At each corner of a hose reel's roller guide, two roller axles meet and need holding. One design must serve all four corners.

The block sits on flat 2.5 mm sheet, held by a single 4.2 x 16 tapping screw from behind; take that screw as datum. Two 8 mm axles arrive at right angles to each other, both with centrelines 10.5 mm above the sheet and pointing at the screw. They end 4.8 mm from it and are otherwise loose, so the blocks must also keep them in place. On one axle the rollers start 11 mm from the screw; the roller on the other may rest against the block. On the outer side the sheet bends away at 10.5 mm.

A tug on the hose can put 300 N on one axle end, along the sheet. Expect diesel, sun and knocks. We need 16,000 a year.

Sixteen thousand a year of a small shape with two blind sockets suits injection moulding, in PA6, which stands diesel and knocks. It must be a black, UV-stabilised grade, as plain PA6 turns brittle in the sun. Because both axles lie at one height, the block can be turned by quarter turns to fit every corner.

The body is 20 mm square, inside the 10.5 mm limit, and 22 mm high with a domed top that has no corner to catch the hose. It is cored from below to an even 2.8 mm wall, with 1° of draft. A boss in the middle takes the screw in a 3.5 mm pilot hole, 19 mm deep, which is more than the 13.5 mm of screw that enters.

Slides form the two 8.3 mm sockets. Each axle bears in the 2.8 mm wall: 300 / (8 x 2.8) = 13 MPa, modest for nylon. The boss stands just beyond the axle's end and stops it from sliding through. A 300 N push 10.5 mm up pulls on the screw with about the same force.

The model, in CadQuery:

```python
"""Corner block."""

import math
import cadquery as cq

BLOCK_W = 20
BLOCK_H = 22
BLOCK_DOME_R = 22
BLOCK_DRAFT = 1
BLOCK_WALL = 2.8
BLOCK_BOSS_D = 8
BLOCK_PILOT_D = 3.5
BLOCK_PILOT_L = 19
AXLE_H = 10.5
AXLE_END = 4.5
SOCKET_D = 8.3
PIN_DRAFT = 0.01


def block_form(depth):
    """The corner block's domed body, depth inside its skin."""
    width = BLOCK_W - 2 * depth
    outline = cq.Sketch().rect(width, width).vertices().fillet(1 if depth else 2)
    dome = (
        cq.Workplane("XY")
        .sphere(BLOCK_DOME_R - depth)
        .rotate((0, 0, 0), (0, 1, 0), 90)
        .translate((0, 0, BLOCK_H - BLOCK_DOME_R))
    )
    return (
        cq.Workplane("XY")
        .placeSketch(outline)
        .extrude(BLOCK_H, taper=BLOCK_DRAFT)
        .intersect(dome)
    )


def block_core():
    """The hollow under the corner block, round its screw boss, and the screw's pilot hole."""
    boss = cq.Solid.makeCone(
        BLOCK_BOSS_D / 2,
        BLOCK_BOSS_D / 2 + BLOCK_H * math.tan(math.radians(BLOCK_DRAFT)),
        BLOCK_H,
    )
    pilot = cq.Solid.makeCone(
        BLOCK_PILOT_D / 2,
        BLOCK_PILOT_D / 2 - BLOCK_PILOT_L * PIN_DRAFT,
        BLOCK_PILOT_L,
    )
    return (
        block_form(BLOCK_WALL)
        .cut(boss)
        .faces("%SPHERE")
        .edges()
        .fillet(0.6)
        .union(pilot)
    )


part = block_form(0).cut(block_core())
for plane, origin in (("YZ", (AXLE_END, 0, AXLE_H)), ("ZX", (0, AXLE_END, AXLE_H))):
    part = part.cut(
        cq.Workplane(plane, origin=origin).circle(SOCKET_D / 2).extrude(BLOCK_W)
    )

result = part
```
